- Closes the moving end of a gauge's sensing tube and carries the pin that drives the linkage.
- The tube's end is pinched flat: 11.7 mm wide, 0.35 mm thick and 5 mm long, its two 0.15 mm walls 0.05 mm apart with solder filling the seam from edge to edge. It must be gas-tight for good.
- Datum: the centre of the tube's end edge.
- The pin's axis runs parallel to the flat's width, 3.7 mm to the inner side of its mid-plane and 3.0 mm back from the end.
- The pin's shoulder rests 6.25 mm from the datum along that axis. Its rivet shank is 1 mm in diameter.
- Link force: 0.03 N. The pin travels about 1.6 mm.
- The case wall is at least 2.3 mm from the flat's mid-plane on the outer side.
- 1 bar of vacuum inside, air outside; 100,000 a year.

With 0.03 N on the pin, strength is no issue. What counts is a tight solder joint and a pin at the right height. One stamping in 0.4 mm brass C260 gives both.

The strip is folded into a hem with an inside radius of 0.32 mm. Its 0.64 mm slot slides over the tube's flat end and laps it by 5 mm, with about 0.15 mm for solder on each side. The hem is 11.06 mm wide and the tube's seam 11.4 mm, so 0.17 mm of the seam lies bare at each edge: the solder must fill the seam itself, not only the hem.

A lug 4 mm wide is bent from the outer leaf across the tube's edge. It lies on that edge, 5.85 mm from the middle, so the tube itself sets the height. The lug's thickness brings the pin's seat to 6.25 mm. Its 1.1 mm hole takes the rivet shank, and the rounded end leaves 1.45 mm of metal round it.

The model, in FreeCAD:

```python
"""Tip piece. A hem, soldered over the tube's pinched end; its lug lies on the tube's edge and carries the link.

The origin is the centre of the hem's bend, 0.27 mm back from the tube's end edge.
x points to the inner side, y out past the tube's end, and z along the flat's width towards the lug.
"""

import math

import FreeCAD as App
import Part
from FreeCAD import Vector

PINCH_H = 11.7
TIP_T, TIP_BEND_R, TIP_LAP = 0.4, 0.32, 4.7
TIP_H = PINCH_H - 2 * TIP_BEND_R
LUG_W, LUG_X, LUG_Z = 4, 3.7, PINCH_H / 2
RIVET_HOLE = 1.1
LUG_HOLE = (LUG_X, LUG_W / 2 - TIP_LAP)


def folded(r):
    """The hem and its lug, filled out to the bend radius r."""
    z = -TIP_H / 2
    arc = Part.Arc(Vector(r, 0, z), Vector(0, r, z), Vector(-r, 0, z)).toShape()
    sides = Part.makePolygon([
        Vector(-r, 0, z),
        Vector(-r, -TIP_LAP, z),
        Vector(r, -TIP_LAP, z),
        Vector(r, 0, z),
    ])
    hem = Part.Face(Part.Wire([arc] + sides.Edges)).extrude(Vector(0, 0, TIP_H))

    y, z = -TIP_LAP, TIP_H / 2
    d = r * math.sqrt(0.5)
    arc = Part.Arc(Vector(-r, y, z), Vector(-d, y, z + d), Vector(0, y, z + r)).toShape()
    sides = Part.makePolygon([
        Vector(0, y, z + r),
        Vector(LUG_X, y, z + r),
        Vector(LUG_X, y, z),
        Vector(-r, y, z),
    ])
    lug = Part.Face(Part.Wire([arc] + sides.Edges)).extrude(Vector(0, LUG_W, 0))
    return hem.fuse(lug).removeSplitter()


tip = folded(TIP_BEND_R + TIP_T).cut(folded(TIP_BEND_R))
lug_center = Vector(*LUG_HOLE, LUG_Z)
tip = tip.fuse(Part.makeCylinder(LUG_W / 2, TIP_T, lug_center)).removeSplitter()
tip = tip.cut(Part.makeCylinder(RIVET_HOLE / 2, 3 * TIP_T, lug_center - Vector(0, 0, TIP_T)))

result = tip.removeSplitter()
Part.show(result)
```
